- Carries one rotor of a racing quadcopter. Two flat plates clamp its root, the upper one out to 43.8 mm from the craft's centre.
- Datum: craft's centre, x along the arm, y across. The craft's centre planes lie at -48.4 and +41.6 degrees to x; the neighbouring arms begin there.
- Motor axis at x = 113: four M3 screws on a 16 mm circle, at 45 degrees to x. A 4.7 mm screw head on the axis is reached from below.
- M3 plate screws at (39, 0) and (29.2, -8.8).
- An M3 screw at (21.5, -1.3) holds the electronics and stays in place when the arm is changed.
- A cover 8.2 mm wide sits on top from x = 48.5 to 87.5.
- A soft foot lies under the motor end, held by the motor screws. Its cup wraps the arm's tip, which ends at x = 134.5.
- Load: 17 N upward at the motor, and crashes.
- Two corners mirror the other two; one spare must fit all.
- 24,000 a year. Carbon laminate is not available.

I rout the arm from 5 mm glass-epoxy laminate, a stock sheet, with its main fibres along x. It is flat and has no countersinks, so turning it over gives the mirrored corner.

The shank is 10.4 mm wide, which leaves 1.1 mm beside the cover. The stress peaks near x = 55, where the root begins to widen: 6 × 17 × 58 / (11.1 × 5²) = 21 MPa, against a strength of about 340, so the arm holds to 17 × 340 / 21 = 275 N at the motor. The tip rises by about 0.8 mm at full thrust. Phenolic laminate would save some 4 g an arm, but with a strength of the order of 100 MPa it would break at about 80 N, and a hard crash brings more. Being about a third as stiff, it would also let the tip rise by about 2.5 mm, which is soft for a racer. The worst crashes will still break the glass-epoxy arm, so the owner needs spare arms.

The root is a wedge that stops 0.03 mm short of each centre plane, so the four arms butt and locate one another. A 3.4 mm slot, open at the root, lets the arm slide out past the electronics screw. The motor end has four lobes with about 3 mm of material round the screw holes, and a 7 mm hole for the key.

CAD program (OpenSCAD, mm):

```openscad
// Arm. Lies along +x from the craft's middle. Turned over, it serves the two other corners.

$fn = 96;
ARC_STEP = 1.5;  // degrees per facet of the outline's rounded corners

MOTOR_X = 75;
MOTOR_Y = 84.5;
ARM_R = norm([MOTOR_X, MOTOR_Y]);
ARM_ANGLE = atan2(MOTOR_Y, MOTOR_X);
CORNERS = [[-1, -1], [-1, 1], [1, -1], [1, 1]];  // front left, front right, rear left, rear right
ARM_T = 5;  // glass-epoxy laminate, its main fibres along x
POST_X = 26;
POST_Y = 16;
STACK = 30.5;
MOTOR_PCD = 16;  // the standard 16 x 16 motor pattern: four M3, 16 apart across the axis
EAR_R = 39;  // outer arm screw, from the middle
M3_CLEAR = 3.2;

// Turns a place in the craft's plan (x to the tail, y to the right) into distances along and across the arm.
function to_arm(x, y) =
    let (c = cos(ARM_ANGLE), s = sin(ARM_ANGLE))
    [x * c + y * s, y * c - x * s];

function four(x, y, about = 0) = [for (k = CORNERS) [about + k[0] * x, k[1] * y]];

// Corners [x, y, radius] of one side, followed by their mirror image about the x axis.
function both_sides(half) =
    concat(half, [for (i = [len(half) - 1:-1:0]) [half[i][0], -half[i][1], half[i][2]]]);

MOTOR_PAD = [[-21, 5.2, 25], [-11.5, 6.3, 5], [-6.4, 12, 4], [0, 8, 4], [6.4, 12, 4], [12.8, 4.6, 7], [21.5, 2.6, 2.4]];
MOTOR_HOLES = four(MOTOR_PCD / 2 * sqrt(0.5), MOTOR_PCD / 2 * sqrt(0.5));
SHAFT_RELIEF = 7;
ROOT_GAP = 0.03;  // each root stops this far short of the craft's two centre planes, so that the four clock each other
STACK_SLOT_W = 3.4;  // lets an arm slide out past the stack screw
SLOT_MOUTH_R = 0.6;

stack_screw = to_arm(STACK / 2, STACK / 2);
along = stack_screw[0];
across = stack_screw[1];
slot_low = across - STACK_SLOT_W / 2;
slot_high = across + STACK_SLOT_W / 2;

// The root's end face, which the slot opens
end_low = to_arm(7, ROOT_GAP);
end_high = to_arm(ROOT_GAP, 6.5);
function end_x(y) =
    end_low[0] + (end_high[0] - end_low[0]) * (y - end_low[1]) / (end_high[1] - end_low[1]);

ARM_ROOT = [
    [55, -5.2, 40],
    [each to_arm(31.5, 16.5), 6],
    [each to_arm(29.5, 11), 4],
    [each to_arm(20, ROOT_GAP), 1.5],
    [each end_low, 1],
    [end_x(slot_low), slot_low, SLOT_MOUTH_R],
    [along, slot_low, 0],
    [along, slot_high, 0],
    [end_x(slot_high), slot_high, SLOT_MOUTH_R],
    [each end_high, 1],
    [each to_arm(ROOT_GAP, 11), 2],
    [60, 5.2, 0]
];

function unit(v) = v / norm(v);

// The points that round corner p, between its neighbours a and b.
function corner_arc(a, p, b, radius) =
    let (
        back = unit(a - p),
        on = unit(b - p),
        half = acos(back * on) / 2,
        centre = p + unit(back + on) * radius / sin(half),
        start = p + back * radius / tan(half) - centre,
        from = atan2(start[1], start[0]),
        sweep = (cross(on, back) > 0 ? 1 : -1) * (180 - 2 * half),
        steps = max(2, ceil(abs(sweep) / ARC_STEP))
    )
    [for (i = [0:steps]) centre + radius * [cos(from + sweep * i / steps), sin(from + sweep * i / steps)]];

function xy(corner) = [corner[0], corner[1]];

// The face within straight lines from corner to corner, each corner rounded by its third number.
module outline(corners) {
    n = len(corners);
    polygon([
        for (k = [0:n - 1])
            each (corners[k][2] == 0
                ? [xy(corners[k])]
                : corner_arc(xy(corners[(k + n - 1) % n]), xy(corners[k]), xy(corners[(k + 1) % n]), corners[k][2]))
    ]);
}

ARM_HOLES = [
    [M3_CLEAR, concat([[EAR_R, 0], to_arm(POST_X, POST_Y)], [for (h = MOTOR_HOLES) [ARM_R + h[0], h[1]]])],
    [SHAFT_RELIEF, [[ARM_R, 0]]]
];

module arm() {
    linear_extrude(height = ARM_T)
        difference() {
            outline(concat(both_sides([for (m = MOTOR_PAD) [ARM_R + m[0], m[1], m[2]]]), ARM_ROOT));

            // round end of the stack screw's slot
            translate([along, across])
                circle(d = STACK_SLOT_W);

            for (holes = ARM_HOLES, centre = holes[1])
                translate(centre)
                    circle(d = holes[0]);
        }
}

arm();
```
